Wanted: the support, two per robot and 20,000 a year, that carries its boards and backs its servos. Datum: the axle; y rearward, z up. Base top: z = -17.2, slotted for 3 mm sheet, 16 long at y = -15 and 8 at y = 16.

The rest leans back 14°; there, b is back and u up from the axle.

- Boards: front face b = -29.6, foot u = -18.5. Rear board: b = -20.5 to -18.9, top u = 35.5.
- Cell holder on it: to b = -7.3, u = -16.5 to 21.1.
- Removable strip, upright on the base: its back, at y = -33.4, keeps the boards' foot in.
- Servo: b = ±6.25, ears u = -10.8 to 21.5. Stop it at b = 6.35.
- Plates, 3 thick, at u = 18.55 and -7.85, slotted from behind to b = 18.
- 4 mm nuts rest on it at y = -29.5 and 27.5, z = -18.7, and at b = 12, u = 18.55.

The boards lift out, foot first. A USB plug pulls them up with 12.5 N per support.

Because the boards must lift out foot first, only their top edge is hooked. A lug reaches over the rear board and 1 mm down in front of it, with 0.4 of play. The foot stands on a sloping ledge and the rear board leans on the front edge.

Below that edge a bay, open to the front, clears the cell holder by 1 mm above and below, and ends at the servo's stop. Two slots, 3.2 wide, run from there to b = 18 and cross-lap with the plates. Hexagonal seats, 4.2 across flats, carry the nuts while the screws are driven.

The bay leaves the lug on a long arm. Its neck, behind the upper slot, is 12 wide: 12.5 N x 46 mm / (3 x 12²/6) = 8 MPa, and more at the slot's corner, which is therefore relieved to R1.5. Leaning the rear edge back makes room for that neck. It is laser-cut from 3 mm acrylic, alike for both sides.

The part in CadQuery (millimetres):

```python
"""Upright, drawn in side view: sketch x is the brief's y, sketch y is its z + 26.7 (zero lies 26.7 below the axle), and the sheet's thickness runs along z."""

import math
import cadquery as cq

SHEET = 3  # chassis and wheels: extruded acrylic to ISO 7823-2, 2.85 to 3.15, which every slot takes
PLAY = 0.2  # in tab and slot joints
RELIEF = 0.5  # radius in the corners of slots
LEAD_IN = 0.5  # chamfer on tabs and slot mouths
AXLE_Z = 26.7  # the axle's height above this program's zero
LEAN = 14  # of the nose, the boards, the servos and the pen
EDGE_R = 1
BASE_Z = 6.5
DECK_Z = BASE_Z + SHEET
SIDE_SCREW_Y = (-29.5, 27.5)
SIDE_SCREW_Z = BASE_Z + SHEET / 2
TAB = 8  # length of a tab
STRIP_Y = -33.4  # back of the strip that keeps the boards' foot in
UPRIGHT_REAR_Y = 31  # at the base
RUMP_Y = 38  # the rear edge leans back, for a wide neck under the arm that carries the lug
LAP_RELIEF, LAP_RELIEF_Y = 1.5, 18.6  # radius in the upper lap's top corner, where that arm bends, and its place behind the axle
SHOULDER_Y, SHOULDER_SLOPE = 20.5, 35  # where the top edge turns down, and how steeply
UPRIGHT_R = 8
UPRIGHT_TABS = [(-15, 2 * TAB), (16, TAB)]  # place and length
BAY_PLAY = 1  # above and below the cell holder, and under the servo's ear
BAY_CORNER = (15, 26)  # behind the axle and above it: room to lay in the pen plate's nut
LUG_H = 3.3  # above the servo board
LUG_LIP = (2.2, 1)  # in front of the board's top edge, and down over it
LUG_PLAY = 0.4  # above the board and in front of it
LUG_R = 2
LAP_Y = 18  # where the slots of pen plate and upright end on each other
TIE_Y = 12  # the screw through each side of the robot into the upper pen plate
STACK_Y, STACK_Z = STRIP_Y + PLAY, 15.9  # the controller's lower front edge
PCB = 1.6
SPACER_T = 1.5
BUSH_H = 6
BOARD_H = 54
BOARD_FRONT = PCB + SPACER_T + BUSH_H  # the rear board's front, behind the face of the front board, the controller
BOARD_BACK = BOARD_FRONT + PCB
HOLDER_W = 37.6
HOLDER_H = 11.6
HOLDER_FOOT = 2  # above the board's lower edge, so that it swings in over the ledges
SERVO_L = 23.2
SERVO_W = 12.5
SERVO_END = SERVO_W / 2  # from the output to the near end
SERVO_MID = SERVO_END - SERVO_L / 2
EARS = 32.3
SERVO_BACK = (SERVO_W + PLAY) / 2  # behind the axle, where the uprights stop the cases
UPPER_Z, LOWER_Z = SERVO_L - SERVO_END + (SHEET + PLAY) / 2, -SERVO_END - (SHEET + PLAY) / 2  # the pen plates' middles, above the axle
NUT_AF = 4


def tan(degrees):
    return math.tan(math.radians(degrees))


def cos(degrees):
    return math.cos(math.radians(degrees))


def sin(degrees):
    return math.sin(math.radians(degrees))


def by_board(back, up):
    """The side-view point that lies so far behind the controller's face and so far up it."""
    return STACK_Y + back * cos(LEAN) + up * sin(LEAN), STACK_Z - back * sin(LEAN) + up * cos(LEAN)


def by_axle(back, up):
    """The side-view point that lies so far behind the axle and so far above it, square to the boards."""
    return back * cos(LEAN) + up * sin(LEAN), AXLE_Z - back * sin(LEAN) + up * cos(LEAN)


def outline(*corners):
    """A sheet through corners (x, y) or (x, y, radius), given anticlockwise."""
    sheet = cq.Workplane("XY").polyline([corner[:2] for corner in corners]).close().extrude(SHEET)
    for x, y, radius in [corner for corner in corners if len(corner) == 3]:
        sheet = sheet.edges(cq.selectors.NearestToPointSelector((x, y, SHEET / 2))).fillet(radius)
    return sheet


def tab(length, depth):
    """A tab that hangs from y = 0, with a lead-in at its tip."""
    return (
        cq.Workplane("XY")
        .box(length, depth, SHEET, centered=(True, False, False))
        .edges("|Z and <Y")
        .chamfer(LEAD_IN)
        .translate((0, -depth, 0))
    )


def lap_slot(depth):
    """Half of a cross lap: open at x = 0 with a lead-in, and so deep toward +x, with relieved corners."""
    half = (SHEET + PLAY) / 2
    return (
        cq.Workplane("XY")
        .moveTo(0, -half - LEAD_IN)
        .lineTo(LEAD_IN, -half)
        .lineTo(depth, -half)
        .threePointArc((depth + RELIEF, RELIEF - half), (depth, 2 * RELIEF - half))
        .lineTo(depth, half - 2 * RELIEF)
        .threePointArc((depth + RELIEF, half - RELIEF), (depth, half))
        .lineTo(LEAD_IN, half)
        .lineTo(0, half + LEAD_IN)
        .close()
        .extrude(SHEET)
    )


AXLE_BACK = -STACK_Y * cos(LEAN) - (AXLE_Z - STACK_Z) * sin(LEAN)  # behind the controller's face; the servos clear the cells by 0.8

lip_y, ceiling, top = BOARD_FRONT - LUG_LIP[0], BOARD_H + LUG_PLAY, BOARD_H + LUG_H
crest = by_board(lip_y, top)
shoulder = (SHOULDER_Y, crest[1] - (SHOULDER_Y - crest[0]) * tan(LEAN))
rump = (RUMP_Y, shoulder[1] - (RUMP_Y - SHOULDER_Y) * tan(SHOULDER_SLOPE))
stop = BOARD_BACK + HOLDER_H + PLAY / 2  # behind the cell holder
sill = -SERVO_MID - EARS / 2 - BAY_PLAY

# the stack stands on the ledge, leans on the front edge and is caught under the lug
upright = outline(
    (STACK_Y, DECK_Z), (UPRIGHT_REAR_Y, DECK_Z), (*rump, UPRIGHT_R), (*shoulder, LUG_R), (*crest, LUG_R),
    by_board(lip_y, BOARD_H - LUG_LIP[1]), by_board(BOARD_FRONT - LUG_PLAY - PLAY, BOARD_H - LUG_LIP[1]),
    by_board(BOARD_FRONT - LUG_PLAY, ceiling), by_board(BOARD_BACK, ceiling), by_board(BOARD_BACK, 0), by_board(0, 0),
)
for y, length in UPRIGHT_TABS:
    upright = upright.union(tab(length, SHEET).translate((y, DECK_Z, 0)))

# the bay for cell holder and servo
bay = outline(
    by_board(BOARD_BACK, 0), (*by_board(stop, HOLDER_FOOT - BAY_PLAY), RELIEF), (*by_axle(stop - AXLE_BACK, sill), EDGE_R),
    (*by_axle(SERVO_BACK, sill), RELIEF), by_axle(SERVO_BACK, UPPER_Z), by_axle(BAY_CORNER[0], UPPER_Z),
    (*by_axle(*BAY_CORNER), LUG_R), by_board(BOARD_BACK, HOLDER_FOOT + HOLDER_W + BAY_PLAY),
)
upright = upright.cut(bay)
leaning_slot = lap_slot(LAP_Y - SERVO_BACK).rotate((0, 0, 0), (0, 0, 1), -LEAN)
for z in (UPPER_Z, LOWER_Z):
    upright = upright.cut(leaning_slot.translate((*by_axle(SERVO_BACK, z), 0)))
upright = upright.cut(
    cq.Workplane("XY").moveTo(*by_axle(LAP_RELIEF_Y, UPPER_Z + (SHEET + PLAY) / 2)).circle(LAP_RELIEF).extrude(SHEET)
)

# floors for the nuts: each carries one on its screw's axis
seat = (
    cq.Workplane("XY")
    .polygon(6, NUT_AF + PLAY, circumscribed=True)
    .extrude(SHEET)
    .edges("|Z")
    .fillet(RELIEF)
)
for y in SIDE_SCREW_Y:
    upright = upright.cut(seat.translate((y, SIDE_SCREW_Z, 0)))
upright = upright.cut(seat.rotate((0, 0, 0), (0, 0, 1), -LEAN).translate((*by_axle(TIE_Y, UPPER_Z), 0)))

result = upright
```
